A double-walled glass flask is silvered, baked and pumped out through an open stem at its lowest point. Define the closure that stays on the flask for life.

The stem is borosilicate, Ø10 outside with a 2 mm wall, and points straight down. Its end is our datum. The closure must first let the pump draw the gap down to 5 × 10⁻⁶ mbar, and then seal it without letting air back.

Below the datum there is a clear round hole of Ø24 in soft foam, and a steel floor 27.7 down. Keep at least 10 mm off the floor, since the flask can sink a little when the foam is squeezed. Outside air presses with 1 bar. We pump 300 flasks a year.

A plug or valve would leak in time, so the closure is glass melted shut. A borosilicate pump tube of the stem's own size, Ø10 with a 2 mm wall, is fused on open. Equal walls heat evenly in the flame, and the 6 mm bore carries on without a step.

When the vacuum is reached, the tube is melted through while still on the pump, drawn off and annealed in the flame. What stays is a stub 12 long with a round end of R5 and the same 2 mm of glass all over. A round end has no corner where stress could gather.

The air's load is small: 0.1 × 5 / 2 = 0.25 MPa of compression in the tube wall. The stub hangs free, 7 mm from the foam and 15.7 above the floor.

The model, in build123d:

```python
"""Seal off tip."""

from build123d import *

FLASK_WALL = 2
STEM_R = 5
TIP_L = 12  # what is left of the pump tube once it is melted shut


def seal_off_tip_section():
    """Stub of the pump tube, hanging from the origin."""
    with BuildSketch() as section:
        SlotOverall(2 * TIP_L, 2 * STEM_R, rotation=90)
        offset(amount=-FLASK_WALL, mode=Mode.SUBTRACT)
        split(bisect_by=Plane.XZ)
        split(bisect_by=Plane.YZ)
    return section.sketch


section = seal_off_tip_section()

with BuildPart() as piece:
    with BuildSketch(Plane.XZ):
        add(section)
    revolve()

result = piece.part
```
